- Datum for all positions: ground under the middle of the rotors of a small folding quadcopter; z up, tail toward +y; mm.
- The piece closes the rear underside, carries the two rear arm hinges from below and stands the tail on the ground.
- Frame above: rim at z 19.5, x ±18.9 back to y 12, then round the hinge housings through (±27.4, 20.8), (±25.8, 32.8), (±17.5, 38) to the tail at y 39. Between x ±11.3, from y 25 to the tail, its floor hangs 0.2 below the rim.
- Frame bosses end at z 15 at (±11, 13.4) and (±8, 29), for 1.7 mm screws.
- Arms turn about (±21, 27.9). Roots are 7 deep from z 12.3, with a 4.2 bore and a 5.2 knuckle radius. They swing 115.5° forward from 31° behind sideways.
- A spring leaf, 18.4 x 7.2 x 1.2, stands 5.4 inboard of each axis.
- Load: 14 N at an arm's end, 66 out, downward or rearward.
- A driver must reach screws at (±15.6, 13.4), heads 3.2 across.
- Belly cover ends at y −0.5.
- Yearly need: 200,000.

The hinges decide this piece. Pushed rearward with 14 N, an arm bears on a stop only 6.5 mm from its axis: 14 x 66/6.5 = 142 N. The stop is a post about 6 mm high, so it is tied to the tail wall.

ABS is injection moulded as an open tub with 1 mm walls. Pins of 4 mm, leaf posts and stops all rise from the floor, so they draw straight out with the core. The floor is 1.8 mm thick under each pin. The openings for the swinging arms lean 3.5°, because the mould's halves shut on each other there.

Four hollow posts sink the screw heads. The rear two run on down to z 0 as feet, 5.7 mm across, so the tail stands without further pieces. Two 3.5 mm holes let a driver through to the screws above.

The part in CadQuery (millimetres):

```python
"""Lower shell."""

import math
import cadquery as cq

WALL = 1.0
PLATE = 1.1
RIB = 0.9
DRAFT = 0.7
PLAY = 0.2
SLOPE = math.tan(math.radians(DRAFT))
SHUT_OFF = 3.5
COVE = 0.5
SHUT_SLOPE = math.tan(math.radians(SHUT_OFF))
LARGE = dict(clear=1.9, head=3.5)
REAR = dict(hub=(76, 64.5), z=8, angle=31, length=66, fold=115.5, tongue=4.3)
ARM_W = 9.6
CRANK = 3
ROOT_BLEND = 10
KNUCKLE_R = 5.2
PIN_D = 4
PIN_H = 2.1
HEEL = 1.2
FACE_PLAY = 0.12
BUTTRESS = (9, 11.4, 6.5, 4)
HINGE_PAD = 0.8
LEAF_L = 18.4
LEAF_T = 1.2
LEAF_END_T = 0.8
LEAF_X = -5.4
LEAF_SPAN = 17.2
LEAF_PLAY = 0.05
KEEPER_H = 6
BELLY_Z = 8
SHELL_Z = 11.1
LOW_SEAM = 19.5
DECK_Z = 31
WAIST = 19
BODY_Y = -43.2
BELLY_Y = -0.4
BODY_PLAN, TAIL_BOW = [(WAIST, BODY_Y), (WAIST, 10, 0.25), (17.2, 29), (14, 39)], 0.7
SPONSON_PLAN = [(11, 3.8), (27.4, 20.8), (25.8, 32.8), (17.5, 38), (11, 39)]
SHELL_CHAMFER = 2.4
TUNNEL_X = 12.3
MOUTH_Y = 25
SILL = 0.2
TAIL_SCREW = (15.6, 13.4)
SHELL_SCREW = (11, 13.4)
FOOT = (8, 29)
UNDER_BOSS_Z = 15


def turned(x, y, angle):
    """A point turned about the origin."""
    c, s = math.cos(math.radians(angle)), math.sin(math.radians(angle))
    return x * c - y * s, x * s + y * c


def whole(half, back_bow=0):
    """The full plan from its left half."""
    bows = [p[2] if len(p) > 2 else 0 for p in half[:-1]]
    left = [(p[0], p[1], b) for p, b in zip(half, [*bows, back_bow])]
    return left + [(-p[0], p[1], b) for p, b in zip(half[::-1], [*bows[::-1], 0])]


def outline(corners, z=0, inset=0):
    """The closed run of edges through anticlockwise corners (x, y, bow), drawn inset inside them."""
    points = [cq.Vector(c[0], c[1], z) for c in corners]
    bows = [c[2] if len(c) > 2 else 0 for c in corners]
    chords = [b - a for a, b in zip(points, points[1:] + points[:1])]
    normals = [cq.Vector(c.y, -c.x, 0).normalized() for c in chords]
    turns = [math.degrees(2 * math.atan(2 * b / c.Length)) for b, c in zip(bows, chords)]
    moved = []
    for k, p in enumerate(points):
        before = cq.Vector(*turned(normals[k - 1].x, normals[k - 1].y, turns[k - 1]), 0)
        after = cq.Vector(*turned(normals[k].x, normals[k].y, -turns[k]), 0)
        moved.append(p - (before + after) * (inset / (1 + before.dot(after))))
    edges = []
    for a, b, p, c, n, bow in zip(moved, moved[1:] + moved[:1], points, chords, normals, bows):
        if bow:
            edges.append(cq.Edge.makeThreePointArc(a, p + c * 0.5 + n * (bow - inset), b))
        else:
            edges.append(cq.Edge.makeLine(a, b))
    return edges


def ruled(*sections):
    """A solid with straight sides through the sections; flat sides stay planes."""
    faces = [cq.Face.makeFromWires(cq.Wire.assembleEdges(s)) for s in (sections[0], sections[-1])]
    for lower, upper in zip(sections, sections[1:]):
        for a, b in zip(lower, upper):
            if a.geomType() == "LINE":
                corners = [a.startPoint(), a.endPoint(), b.endPoint(), b.startPoint()]
                faces.append(cq.Face.makeFromWires(cq.Wire.makePolygon(corners, close=True)))
            else:
                faces.append(cq.Face.makeRuledSurface(a, b))
    return cq.Workplane(obj=cq.Solid.makeSolid(cq.Shell.makeShell(faces)))


def prism(corners, wide_z, narrow_z, inset=0, slope=SLOPE):
    """A plan carried from wide_z to narrow_z, with draft."""
    return ruled(outline(corners, wide_z, inset), outline(corners, narrow_z, inset + slope * abs(narrow_z - wide_z)))


def oblong(x0, x1, y0, y1):
    return [(x0, y0), (x1, y0), (x1, y1), (x0, y1)]


def block(x0, x1, y0, y1, z0, z1):
    return cq.Workplane("XY", origin=(x0, y0, z0)).box(x1 - x0, y1 - y0, z1 - z0, centered=False)


def rib(x0, x1, y0, y1, root_z, free_z):
    """A rib of these sizes at its free edge, thicker at its root."""
    return prism(oblong(x0, x1, y0, y1), root_z, free_z, -SLOPE * abs(free_z - root_z))


def shut_off(plan, floor_z, mouth_z):
    """An opening of this plan at its floor; its edges lean out, so that the mould's halves shut on each other without galling."""
    return prism(plan, floor_z, mouth_z, slope=-SHUT_SLOPE)


def post(at, d, root_z, free_z):
    """A round boss or core pin, d across at its free end."""
    high = abs(free_z - root_z)
    cone = cq.Solid.makeCone(d / 2 + SLOPE * high, d / 2, high, cq.Vector(*at, root_z), cq.Vector(0, 0, free_z - root_z))
    return cq.Workplane(obj=cone)


def bore(at, d, z0, z1):
    return cq.Workplane("XY", origin=(*at, z0)).circle(d / 2).extrude(z1 - z0)


def eased(room, bend):
    """A room with its edges rounded, except those at its mouth and at the slight bend in its side: the walls round it meet in coves."""

    def sharp(edge):
        c = edge.Center()
        return c.z < LOW_SEAM + WALL - 0.01 and math.hypot(abs(c.x) - bend[0], c.y - bend[1]) > 2.5

    return room.edges().filter(sharp).fillet(COVE)


def twins(shape):
    return shape.union(shape.mirror("YZ"))


def screw_well(at, outside_z, top_z, screw=LARGE):
    """A hollow post that sinks a screw's head: the post, and what is cored from it."""
    seat = top_z - WALL
    well = post(at, screw["head"] + 2 * RIB, outside_z + WALL / 2, top_z)
    return well, [post(at, screw["head"], outside_z - 1, seat), bore(at, screw["clear"], seat - 1, top_z + 1)]


def on_rear(x, y):
    """A point of the left rear arm, drawn from its hub."""
    dx, dy = turned(x, y, REAR["angle"])
    return REAR["hub"][0] + dx, REAR["hub"][1] + dy


# the folding axis, at the floor that the knuckle stands on
PIVOT = (*on_rear(-REAR["length"], -CRANK), REAR["z"] + REAR["tongue"] - PLAY)
BODY = whole(BODY_PLAN, TAIL_BOW)
SEAM_INSET = SLOPE * (DECK_Z - LOW_SEAM)


def at_hinge(shape):
    """A shape drawn about a front left pivot, at both pivots of the rear arms."""
    return twins(shape.mirror("XZ").translate(PIVOT))


FLANK = ARM_W / 2 + CRANK - 0.03  # from a pivot to the outer flank of its arm


def hinge_floor():
    """Seat and pin of the knuckle, the two stops and the posts that trap the detent leaf; the post at the tail wall comes last."""
    opened, folded = -REAR["angle"], REAR["fold"] - REAR["angle"]
    front, back, end, rest = LEAF_X + 0.1, LEAF_X - LEAF_T, LEAF_L / 2 + LEAF_PLAY, LEAF_SPAN / 2
    inner, thick, (near, far, long, high) = FLANK - 2 * CRANK, 1.3, BUTTRESS
    cradle = [(back - thick, rest), (back, rest), (back, end), (front + 0.2, end), (front + 0.2, end + thick), (back - thick, end + thick)]
    heel_stop = [(front, -4), (front, -7), turned(HEEL + 0.03, -FLANK - 0.6, opened), turned(HEEL + 0.03, -KNUCKLE_R - 0.15, opened)]
    posts = [prism(plan, -0.3, KEEPER_H) for plan in (heel_stop, oblong(front, front + thick, 4.3, 6.5), cradle, [(x, -y) for x, y in cradle[::-1]])]
    corners = [(near, inner + 0.5), (ROOT_BLEND + 0.1, inner), (far, inner), (far, inner + long), (near, inner + long)]
    buttress = prism([turned(x, y, folded) for x, y in corners], -0.3, high)
    pin = post((0, 0), PIN_D, -0.3, PIN_H).edges(">Z").chamfer(0.3)
    return [bore((0, 0), 2 * KNUCKLE_R - 0.1, -0.3, PLAY - FACE_PLAY), pin, buttress, *posts]


def sill(grow=0):
    """The part of the frame's floor that hangs below its rim at the tail; this piece is notched for it."""
    x = TUNNEL_X - 1 + grow
    return block(-x, x, MOUTH_Y, 55, LOW_SEAM - SILL, LOW_SEAM + 0.5)


def tub(plan, inset=0):
    """The tub, cut off at its front wall."""
    top, knee = LOW_SEAM + inset, SHELL_Z + SHELL_CHAMFER + 0.4 * inset
    rows = [(top, SEAM_INSET + inset), (knee, SEAM_INSET + inset + 0.1), (SHELL_Z + inset, SEAM_INSET + 0.4 * inset + SHELL_CHAMFER)]
    normal = cq.Vector(0, -1, -0.02).normalized()
    origin = cq.Vector(0, BELLY_Y + PLAY / 2, LOW_SEAM) - normal * (inset * PLATE / WALL)
    front = cq.Workplane(cq.Plane(origin, cq.Vector(1, 0, 0), normal)).box(400, 400, 200, centered=(True, True, False))
    return ruled(*(outline(plan, z, step) for z, step in rows)).cut(front)


def housing(inset=0):
    """The housing of the left rear hinge."""
    return prism(SPONSON_PLAN, LOW_SEAM + inset, SHELL_Z + inset, inset)


def lower_form(inset=0):
    return tub(BODY, inset).union(twins(housing(inset)))


def locating_rib(form, y):
    """A rib on the side wall that stands past the seam, inside the frame's rim."""
    x = WAIST - WALL - 2 * SEAM_INSET
    root = rib(x - 1.2, WAIST, y - 0.6, y + 0.6, BELLY_Z, LOW_SEAM).intersect(form)
    return root.union(block(x - 1.2, x, y - 0.6, y + 0.6, LOW_SEAM, LOW_SEAM + 1.2))


def arm_slot():
    """The opening that the left rear arm swings in."""
    y = ARM_W / 2
    corners = []
    for x in (-REAR["length"], -45):
        px, py = on_rear(x, -y)
        dx, dy = turned(px - PIVOT[0], py - PIVOT[1], -REAR["fold"])
        corners.append((PIVOT[0] + dx, PIVOT[1] + dy))
    corners += [on_rear(-30, -30), on_rear(-45, y + PLAY), on_rear(-REAR["length"], y + PLAY)]
    return shut_off(corners, SHELL_Z + WALL, LOW_SEAM + 1)


def gate_relief():
    """A notch in the hidden front wall, clear of the vestige of the belly cover's gate."""
    return shut_off(oblong(-3, 3, BELLY_Y - 1, BELLY_Y + 2), LOW_SEAM - 2, LOW_SEAM + 1)


# inside the housings the tub's room runs straight to the tail
room_plan = whole([BODY_PLAN[0], BODY_PLAN[1][:2], BODY_PLAN[-1]], TAIL_BOW)
part = (
    lower_form()
    .cut(eased(tub(room_plan, WALL), BODY_PLAN[1][:2]))
    .cut(twins(eased(housing(WALL), SPONSON_PLAN[3])))
)
core = lower_form(WALL / 2)

seat = block(LEAF_X - LEAF_T, LEAF_X - LEAF_T + LEAF_END_T + 0.15, -LEAF_L / 2 - LEAF_PLAY, 0, 0, 2 * COVE)  # flat through the tail wall's cove, for the leaf's end
part = part.cut(at_hinge(seat))
backing = prism(oblong(LEAF_X + 0.1, 0, -12, -6), -0.3, KEEPER_H)  # ties the open stop to the tail wall
part = part.union(at_hinge(backing).intersect(core))
part = part.cut(twins(arm_slot())).cut(sill(PLAY / 2)).cut(gate_relief())

*pieces, tail_post = hinge_floor()
for piece in pieces:
    part = part.union(at_hinge(piece))
part = part.union(at_hinge(tail_post).intersect(core))

# a pad under each pin, which runs in to the foot
pad = [(FOOT[0] + 2, FOOT[1] - 3), (16, 19), (25.6, 21.5), (24.4, 31.9), (16.5, 36), (FOOT[0] + 2, FOOT[1] + 3)]
part = part.union(twins(prism(pad, SHELL_Z + 0.1, SHELL_Z - HINGE_PAD, slope=0.5)))
part = part.union(twins(locating_rib(core, 4)))

# ways for a driver to the upper shell's screws, and screw wells; the rear two run on down as feet
part = part.cut(twins(bore(TAIL_SCREW, LARGE["head"], SHELL_Z - 1, SHELL_Z + WALL + 0.1)))

well, cores = screw_well(SHELL_SCREW, SHELL_Z, UNDER_BOSS_Z)
part = part.union(twins(well))
for cored in cores:
    part = part.cut(twins(cored))

well, cores = screw_well(FOOT, SHELL_Z, UNDER_BOSS_Z)
part = part.union(twins(well)).union(twins(post(FOOT, LARGE["head"] + 2 * RIB + 0.4, SHELL_Z + 0.5, 0)))
part = part.cut(twins(post(FOOT, LARGE["head"], -1, UNDER_BOSS_Z - WALL))).cut(twins(cores[1]))

result = part
```
